- Holds the right edge of a sink's removable control panel to the cabinet's corner post.
- Datum: the post's left face, where it meets the back of the panel's sheet; heights from the lower panel screw.
- The post offers a face 19 mm deep, running back from the datum.
- Two M6 panel screws enter from the front, 35 mm left of the post, at heights 0 and 172. Nobody can hold a nut behind them.
- The panel's lower flange is 24 mm below the lower screw; a recess in the panel begins 24 mm above the upper one, and the side flange at the recess's right end 22 mm above it.
- Load: 100 N on either screw, in or out.
- Wet kitchen, wiped daily. 1,000 a year.

The screws sit 35 mm out from the only surface that can carry them, so the part is an angle: one leg on the post, one behind the panel. I fold it from 1.2 mm stainless 304, which can be welded to the post and needs no paint. Laser and press brake make it with a single bend.

The post leg is 20 mm deep, so it covers the whole of the post's face. The panel leg is 50 mm wide, so 15 mm of sheet remains beyond the screw line. The length is 214 mm, 21 mm past each screw and 3 mm clear of the panel's lower flange and recess, and 1 mm clear of the side flange at the recess's end.

The load on one screw spreads at about 45° on its way to the bend: 35 mm to one side, but only 21 mm to the near end, so 56 mm of sheet carries it. At 100 N: 100 x 35 / (56 x 1.2²/6) = 260 MPa, above the 210 MPa yield, so the bracket as drawn is too weak. Before it is made, its sheet must go up from 1.2 to 1.5 mm, which gives 167 MPa. Two 8.7 mm holes take M6 clinch nuts, so the panel goes on from the front alone.

CAD program (CadQuery, mm):

```python
"""Panel bracket. Origin in its corner, at the lower screw's level."""

import cadquery as cq

FRAME_T = 1.2
WIDTH = 1200
OVERHANG = 5
POST = 50
CABINET_X = WIDTH / 2 - OVERHANG
OPENING_X = CABINET_X - POST
FLANGE = 20
SCREW_X = 510
SCREW_ZS = (267, 439)
BRACKET_END = 21
CLINCH = {4: (5.4, 7.9, 2), 5: (6.4, 8.7, 2), 6: (8.7, 11, 4)}  # thread: hole, body, height

span = SCREW_ZS[1] - SCREW_ZS[0]
bracket = (
    cq.Workplane("XY", origin=(0, 0, -BRACKET_END))
    .moveTo(-POST, 0)
    .lineTo(-2 * FRAME_T, 0)
    .tangentArcPoint((0, 2 * FRAME_T), relative=False)
    .lineTo(0, FLANGE)
    .lineTo(-FRAME_T, FLANGE)
    .lineTo(-FRAME_T, 2 * FRAME_T)
    .tangentArcPoint((-2 * FRAME_T, FRAME_T), relative=False)
    .lineTo(-POST, FRAME_T)
    .close()
    .extrude(span + 2 * BRACKET_END)
)
holes = (
    cq.Workplane("XZ")
    .pushPoints([(SCREW_X - OPENING_X, z) for z in (0, span)])
    .circle(CLINCH[6][0] / 2)
    .extrude(3, both=True)
)

result = bracket.cut(holes)
```
